An aluminium box rail on the side of a snow plow robot doubles as the conduit for a sensor lead. Both ends are open to snow and need closing, so two pieces are needed a year.

The bore is 26 mm wide and 39 mm high, with square corners; take its centre as datum. Inside, two cross tubes of 14 mm diameter run through the centre from side to side. The nearer one is more than 40 mm from the end. The lead is 6 mm thick and runs the whole length of the rail. It comes with a 10 mm plug moulded on, which is drawn through the rail before the ends are closed, and the lead must be replaceable later.

There is no load beyond a light tug on the lead. It should stay in place by itself, down to −10 °C.

The plug is thicker than the lead, so a closed hole that grips the lead could never be threaded on. A 1 mm slit runs from the hole to the top edge; the bung is opened, laid round the lead and pushed into the rail.

The hole is 6 mm, to fit the lead closely, and sits 11 mm above centre. A lead on the centre line would run into the cross tubes. Here its underside is at 8 mm and the tubes end at 7 mm.

The outline is 26.6 × 39.6 mm, 0.6 mm over the bore each way, so the squeeze both holds the bung and narrows the slit. It is 8 mm thick, well short of the first tube.

EPDM stands frost and weather. Two pieces do not justify a mould, so they are cut from 8 mm sheet round a template.

The model, in CadQuery:

```python
"""Rail bung. It closes an end of the rail. Its slit opens round the sensor's lead, once the M8 plug has been drawn through the rail"""

import cadquery as cq

WALL = 3
RAIL_W = 32
RAIL_H = 45
BUNG_T, BUNG_SQUEEZE, BUNG_SLIT, RAIL_LEAD, RAIL_LEAD_UP = 8, 0.6, 1, 6, 11

bung = (
    cq.Workplane("XY")
    .rect(RAIL_W - 2 * WALL + BUNG_SQUEEZE, RAIL_H - 2 * WALL + BUNG_SQUEEZE)
    .extrude(BUNG_T)
    .edges("|Z")
    .fillet(1)
)
lead = cq.Workplane("XY").center(0, RAIL_LEAD_UP).circle(RAIL_LEAD / 2).extrude(BUNG_T)
slit = (
    cq.Workplane("XY")
    .center(0, RAIL_LEAD_UP)
    .rect(BUNG_SLIT, RAIL_H)
    .extrude(BUNG_T)
    .translate((0, RAIL_H / 2, 0))
)

result = bung.cut(lead).cut(slit)
```
